Between a turning nut and a rubber cable seal sits this piece, which passes on the nut's push but not its rotation. Datum: the nut's internal step.

- Nut: bore 43.1 mm ahead of the step, 40.7 mm behind it. The step pushes and slides round on this piece.
- Way in: from the front, past an M43 x 1.5 thread 41.4 mm in bore.
- Rubber seal: 42.9 mm across, 37.3 mm bore. Its end slopes at 40° from square and lies against this piece; its small end is about 1 mm ahead of the datum. The whole end must be covered, so that rubber does not drag on the nut.
- Rubber flanges 40.5 mm across lie behind the datum and must be shut in.
- A 37 mm cable passes through.
- Push up to 6 kN at 50 Nm; -65 to +130 °C.
- 5,000 a year.

The ring has to slide on metal, fill a 43.1 mm bore and yet get in through 41.4. A closed metal ring cannot do that. I mould it in PA6-GF30 and slit it once, 1 mm wide, so that it can be curled past the thread one end first and springs open behind it.

The outside is 42.9 mm and the bore 37.5. The front is a 40° funnel that starts at 41.5 mm across and covers the seal's sloping end. Behind it a 1 mm web closes off the flanges.

The back bears on the nut's step between 40.7 and 42.9 mm, about 142 mm². The full 6 kN gives 42 MPa there, which has to be tested at 130 °C.

A flat 0.3 mm deep on the rim takes the gate, so its mark stays clear of the nut's bore. The flat back is the parting face.

The model, in CadQuery:

```python
"""Thrust ring. Its front is at z = 0; its back, at z = THRUST_L, lies on the datum, the nut's step."""

from math import radians, tan
import cadquery as cq

PITCH = 1.5
BODY_THREAD = 43  # M43 x 1.5, the nut's thread
RELIEF_D = 43.1  # the nut's bore behind its thread
PLAY = 0.2  # off the diameter of what slides inside
FUNNEL_ANGLE = 40  # faces that drive the outer seal onto the cable and off the turning nut's bore
REAR_BORE = 37.5
THRUST_WEB, THRUST_SLIT = 1, 1
GATE_FLAT = 0.3  # keeps the thrust ring's gate mark clear of the nut


def rise(small, large, angle):
    """Length along the axis of a sloping face between two diameters."""
    return (large - small) / 2 * tan(radians(angle))


THREAD_CORE = BODY_THREAD - PITCH
OUTER_SEAL_D = RELIEF_D - PLAY
THRUST_FUNNEL_L = rise(REAR_BORE, THREAD_CORE, FUNNEL_ANGLE)
THRUST_L = THRUST_FUNNEL_L + THRUST_WEB

ring = (
    cq.Workplane("XZ")
    .polyline([
        (OUTER_SEAL_D / 2, 0),
        (OUTER_SEAL_D / 2, THRUST_L),
        (REAR_BORE / 2, THRUST_L),
        (REAR_BORE / 2, THRUST_FUNNEL_L),
        (THREAD_CORE / 2, 0),
    ])
    .close()
    .revolve(360, (0, 0), (0, 1))
)

gate = (
    cq.Workplane("YZ", origin=(OUTER_SEAL_D / 2 - GATE_FLAT, 0, THRUST_L / 2))
    .rect(OUTER_SEAL_D, 2 * THRUST_L)
    .extrude(2 * GATE_FLAT)
)
slit = (
    cq.Workplane("XY")
    .center(0, OUTER_SEAL_D / 2)
    .rect(THRUST_SLIT, OUTER_SEAL_D)
    .extrude(THRUST_L)
)

result = ring.cut(gate).cut(slit)
```
